Each solenoid coil plugs into its terminal box through two of these terminals, so 40,000 are needed a year. Measure from the coil's end face, along the terminal's axis, which lies 29 mm from the coil's axis.

- Outside: a spring contact made for a 1.6 mm round terminal grips it 11.8 mm out. There is free room to 20 mm.
- Inside: a plastic holder guides it in a 1.6 hole between 6.2 and 9.2 mm deep.
- The winding's wire comes up at 12 mm deep, square to the axis, and needs about 3 mm of straight length to be soldered to. The steel shell's outside is 20.4 mm from the coil's axis and must not be touched.
- Resin is moulded round the inner part afterwards. The terminal must neither pull out nor turn when the coil is plugged in.
- Current: 0.31 A at most.

An L bent from 1.6 mm wire gives everything asked in one piece. The straight leg is the plug; the short one takes the solder and, once buried in resin, stops the terminal from pulling out or turning. Brass C260 bends well and conducts well; with 2 mm² of section, 0.31 A is nothing. It is tinned for the contact and the solder.

The plug reaches 14 mm out of the coil, 2.2 mm past the point where the contact grips. A 0.3 mm chamfer on its end helps it to open the leaves.

Inside, the wire runs 12 mm deep, through the holder, and then turns toward the winding. The bend has a 2.4 mm centreline radius, 1.5 times the wire. The short leg ends 23 mm from the coil's axis, 2.6 mm clear of the shell. After the bend it keeps 3.6 mm straight, enough for the 3 mm solder lap.

The part in CadQuery (millimetres):

```python
"""Coil pin."""

import cadquery as cq

LAND = 0.3
PIN_D = 1.6
PIN_X = 29
PIN_OUT = 14
PIN_LEG_Z = 12
PIN_FOOT = 23
PIN_BEND = 2.4
d = PIN_D

path = (
    cq.Workplane("XZ")
    .moveTo(0, -PIN_OUT)
    .lineTo(0, PIN_LEG_Z - PIN_BEND)
    .tangentArcPoint((-PIN_BEND, PIN_LEG_Z), relative=False)
    .lineTo(PIN_FOOT - PIN_X, PIN_LEG_Z)
)

pin = (
    cq.Workplane("XY", origin=(0, 0, -PIN_OUT))
    .circle(d / 2)
    .sweep(path)
    .faces("<Z")
    .edges()
    .chamfer(LAND)
)

result = pin
```
